- Holds six AA cells (14.5 by 50.5 at most) in series on a robot's deck. They are changed by hand.
- Datum: the tray's centre on the deck, x left, y rear.
- Deck: M3 holes at (±29.4, 0). A slot for the supply leads spans x = 42.0 to 48.8, y = -27.8 to 13.0.
- Contacts: eight hollow rivets with 3.0 shanks that grip 1.4, tag included, and roll over to 4.8. Springs link neighbouring cells 14.5 apart. Between the cells their 0.6 wire has a kink, which the tray must keep from turning: a bend of 1.6 radius round a point 7.8 from the coil's axis and 1.9 above the cells' axes at the rear, below them at the front. Solder tags, 0.3 thick, lie under four rivets.
- Each cell is pressed with up to 11 N, for good.
- A servo arm sweeps 15 round (0, -40.9), its underside at z = 16.1. A bracket sweeps above it at z = 17.5.
- A sensor lead, 2.4 thick, needs holding at the front, near x = 29.
- The deck's rim is a 61 radius round (0, -2.7).
- 3,000 a year.

Six cells at 11 N put up to 66 N on each end wall, which is 1.8 mm thick. ABS would creep outward, so the cradles between the cells run into the end walls as braces. Only the last one stops short at the rear, to let tags and leads pass. The cradles are cored from below to keep the walls even.

The inside is 54.2 mm long, which leaves 3.7 mm for contacts and springs beside the longest cell. The rim is 15.4 mm high, so the cells stand 0.5 mm proud. A relief 1.2 mm deep in the front rim gives the servo arm 1.9 mm.

A small ramp above each positive contact guides the cell's pip onto it. The mould reaches under the ramps through windows in the floor. Slides form the end walls' rivet holes, their recesses and a fork that pinches the sensor lead. Countersunk screws sit in wells below the cells, and the supply leads leave through a slot in the floor.

Neighbouring cells lie opposite ways, and a reversed cell can still make contact. The other five would then charge it, and it could leak or burst. So the floor has a + toward each ramp and a − toward each spring, 4 mm wide and sunk 0.3 mm. With the cells out, the springs hide the floor up to 10.7 mm from their walls, so the marks' middles lie 13 mm from the walls.

The part in build123d (millimetres):

```python
"""Cell tray."""

from math import radians, tan
from build123d import *

UP = (Align.CENTER, Align.CENTER, Align.MIN)
SIDES = (-1, 1)
DRAFT = 1
SHUT_OFF = 3  # the lean of edges along which a mould's halves shut on each other
M3_HOLE = 3.2
CELLS, CELL_D = 6, 14.5
TRAY_W = 91.4
TRAY_L = 57.8
TRAY_H = 15.4
TRAY_WALL = 1.8
TRAY_SIDE = 2
TRAY_FLOOR = 1.4
TRAY_R = 1
TRAY_SCREW_X = 29.4
TRAY_WELL_D = 7.4
TRAY_PAD_T = 2.4
SUNK_HEAD_D = 5.5
RIDGE_H, WIRE_WAY, RECESS_D, RECESS_DEPTH = 3.5, 2.6, 9, 0.4
RELIEF_W, RELIEF_DEPTH = 22, 1.2  # in the front rim, where the horn's arms pass
RAMP_W, RAMP_ABOVE, RAMP_WINDOW = 3, 3, (4.6, 2.2)  # a ramp leads each cell's pip onto its contact; the steel under it rises through the floor
REST_W, REST_T, PIP_D, PIP_H = 1.2, 0.9, 1.8, 0.25  # the pegs at the links' kinks: the lower is a rib, the upper strips from the core
CLIP_X, CLIP_Z, CLIP_W, CLIP_L, CLIP_T, CLIP_GRIP = 29, 7.8, 3.4, 4, 1.2, 0.2  # a fork pinches the insulation of the sensor's lead
OUTLET_X, OUTLET_Y, OUTLET_W, OUTLET_L = 42.2, 8, 2.4, 8  # the supply leads leave through the floor, over the deck's left slot
MARK_Y, MARK_W, MARK_LINE, MARK_DEPTH = 14, 4, 0.8, 0.3  # polarity marks in the floor, where the free springs don't hide them
CELL_X = [(k - (CELLS - 1) / 2) * CELL_D for k in range(CELLS)]
CELL_Z = TRAY_FLOOR + CELL_D / 2
RIVET_CELLS = {-1: (0, 2, 4, 5), 1: (1, 3, 4, 5)}  # front wall, rear wall
LINK_CELLS = {-1: (1, 3), 1: (0, 2)}
END_CELLS = {-1: 5, 1: 4}
TAG_TURNS = {(-1, 0): 20, (-1, 5): 160, (1, 4): -20, (1, 5): -45}  # wall and cell: the way that the solder tag points
TAG_T = 0.3
SPRING_WIRE = 0.6
KINK = (7.8, 1.9)
KINK_R = 1.6
RIVET_D = 3
RIVET_HEAD_T = 0.55
RIVET_HOLE = RIVET_D + 0.2
RIVET_NECK = SPRING_WIRE - 0.04  # the head pinches the spring's eye
BUNDLE_D = 2.4


def mirrored(points):
    return [(s * x, y) for x, y in points for s in SIDES]


def tag_under(wall, cell):
    return TAG_T if (wall, cell) in TAG_TURNS else 0


def plus_contacts():
    return [(wall, cell) for wall in SIDES for cell in RIVET_CELLS[wall] if cell != END_CELLS[wall]]


def ramp_steel(wall, cell):
    """The room under a ramp, from its window in the floor. Its back is the tray's wall; on its other three sides the mould's halves shut."""
    width, depth = RAMP_WINDOW
    back = (CELL_X[cell], wall * (TRAY_L / 2 - TRAY_WALL + 0.14), 0)
    with BuildPart() as steel:
        with BuildSketch():
            with Locations(back):
                Rectangle(width, 2 * depth)
        extrude(amount=CELL_Z + RAMP_ABOVE, taper=SHUT_OFF)
        split(bisect_by=Plane(back, z_dir=(0, -wall, -tan(radians(DRAFT / 2)))))
    return steel.part


inner_l, lean = TRAY_L - 2 * TRAY_WALL, tan(radians(DRAFT / 2))
ridges = [x + CELL_D / 2 for x in CELL_X[:-1]]
screws = mirrored([(TRAY_SCREW_X, 0)])
with BuildPart() as coring:  # the ridges are cored from below
    with BuildSketch(Plane.XZ.offset(inner_l / 2)):
        with Locations(*[(x, 0) for x in ridges]):
            Trapezoid(6, RIDGE_H - 0.7, 48, align=(Align.CENTER, Align.MIN))
    extrude(amount=WIRE_WAY + TRAY_WALL - inner_l)
    with Locations(*screws):
        Box(CELL_D, TRAY_WELL_D + 2.4, TRAY_H, mode=Mode.SUBTRACT)
blades = [ramp_steel(*contact) for contact in plus_contacts()]
with BuildPart() as tray:
    with BuildSketch(Plane.XZ):  # the end walls stand square, since slides form them
        Trapezoid(TRAY_W, TRAY_H, 90 - DRAFT / 2, rotation=180, align=(Align.CENTER, Align.MAX))
    extrude(amount=TRAY_L / 2, both=True)
    fillet(tray.edges().filter_by(lambda e: abs(e.tangent_at().Z) > 0.9), TRAY_R)
    with BuildSketch(Plane.XY.offset(TRAY_FLOOR)):
        Rectangle(TRAY_W - 2 * TRAY_SIDE - 2 * TRAY_H * lean, inner_l - 2 * (CELL_Z - TRAY_FLOOR) * lean)
    extrude(amount=TRAY_H, taper=-DRAFT / 2, mode=Mode.SUBTRACT)
    fillet(tray.edges(Select.LAST).filter_by_position(Axis.Z, TRAY_FLOOR - 0.1, TRAY_H - 1), 0.5)
    with BuildSketch(Plane.XZ.offset(-inner_l / 2 - 0.2)):  # cradles; they run into both end walls and brace them against the springs
        with Locations((0, TRAY_FLOOR)):
            Rectangle((CELLS - 1) * CELL_D, RIDGE_H, align=(Align.CENTER, Align.MIN))
        with Locations(*[(x, CELL_Z - 0.15) for x in CELL_X]):
            Circle(CELL_D / 2 + 0.15, mode=Mode.SUBTRACT)
    extrude(amount=inner_l + 0.4)
    with BuildSketch(Plane.XY.offset(TRAY_FLOOR)):  # way for the tags and leads at the rear
        with Locations((ridges[-1], inner_l / 2 - (CELL_Z - TRAY_FLOOR) * lean)):
            Rectangle(CELL_D, WIRE_WAY, align=(Align.CENTER, Align.MAX))
    extrude(amount=CELL_Z, taper=-DRAFT / 2, mode=Mode.SUBTRACT)
    with Locations(*[(x, y, TRAY_PAD_T) for x, y in screws]):
        Cone(TRAY_WELL_D / 2, TRAY_WELL_D / 2 + 0.2, RIDGE_H, align=UP, mode=Mode.SUBTRACT)
        CounterSinkHole(M3_HOLE / 2, SUNK_HEAD_D / 2 + 0.4, TRAY_PAD_T, 90)
    for wall, cell in plus_contacts():
        face, rise = inner_l / 2 + 0.05, RIVET_NECK + RIVET_HEAD_T + tag_under(wall, cell) - 0.1
        foot, crest = CELL_Z + RAMP_ABOVE, TRAY_H - RELIEF_DEPTH
        with BuildSketch(Plane.YZ.offset(CELL_X[cell])):
            Polygon(*[(wall * y, z) for y, z in [(face + 0.3, foot), (face + 0.3, crest), (face, crest), (face - rise, foot + 0.3), (face - rise, foot)]][::wall], align=None)
        extrude(amount=RAMP_W / 2, both=True)
    add(blades, mode=Mode.SUBTRACT)
    for wall, cells in LINK_CELLS.items():  # a rib under each link's kink clocks it
        sag = KINK[1] - KINK_R
        with BuildSketch(Plane.XY.offset(CELL_Z + (sag - 0.35 if wall > 0 else -sag - 0.5))):
            with Locations(*[(CELL_X[k] + KINK[0], wall * inner_l / 2) for k in cells]):
                Rectangle(REST_W, 2 * REST_T)
        extrude(amount=-(CELL_Z - TRAY_FLOOR), taper=-DRAFT / 2)
    add(coring.part, mode=Mode.SUBTRACT)
    with Locations(Plane.XZ.offset(-inner_l / 2 - PIP_H)):
        with Locations(*[(CELL_X[k] + x, CELL_Z + z) for k in LINK_CELLS[1] for x, z in (KINK, (1.4 * CELL_D, -0.4))]):
            Cone(PIP_D / 2, PIP_D / 2 - 2 * PIP_H, 2 * PIP_H, align=UP)
    for wall, cells in RIVET_CELLS.items():
        for cell in cells:
            with Locations(Plane((CELL_X[cell], wall * TRAY_L / 2, CELL_Z), x_dir=(1, 0, 0), z_dir=(0, wall, 0))):
                CounterBoreHole(RIVET_HOLE / 2, RECESS_D / 2, RECESS_DEPTH + tag_under(wall, cell), TRAY_WALL + 0.5)
    with BuildSketch(Plane.XZ.offset(TRAY_L / 2)):
        with Locations((0, TRAY_H)):
            Trapezoid(RELIEF_W, RELIEF_DEPTH, 45, rotation=180, align=(Align.CENTER, Align.MIN))
    extrude(amount=-TRAY_WALL - 0.1, mode=Mode.SUBTRACT)
    with BuildSketch():
        with Locations((OUTLET_X, OUTLET_Y)):
            RectangleRounded(OUTLET_W, OUTLET_L, 0.8)
    extrude(amount=RIDGE_H, mode=Mode.SUBTRACT)
    for across, along, ends in ((MARK_W, MARK_LINE, SIDES), (MARK_LINE, MARK_W, (1,))):  # a - toward both ends of each cell, crossed to a + toward its ramp
        with BuildSketch(Plane.XY.offset(TRAY_FLOOR)):
            with Locations(*[(CELL_X[cell], end * wall * MARK_Y) for wall, cell in plus_contacts() for end in ends]):
                Rectangle(across, along)
        extrude(amount=-MARK_DEPTH, taper=DRAFT, mode=Mode.SUBTRACT)
    with BuildSketch(Plane.YZ.offset(CLIP_X)):
        gap = (BUNDLE_D - CLIP_GRIP) / 2
        finger = [(0, gap), (CLIP_L - 0.8, gap + 0.04), (CLIP_L, gap + 0.5), (CLIP_L, gap + CLIP_T), (0, gap + CLIP_T + 0.1)]
        for side in SIDES:
            Polygon(*[(-TRAY_L / 2 - out, CLIP_Z + side * z) for out, z in finger][::-side], align=None)
    extrude(amount=CLIP_W / 2, both=True)

result = tray.part
```
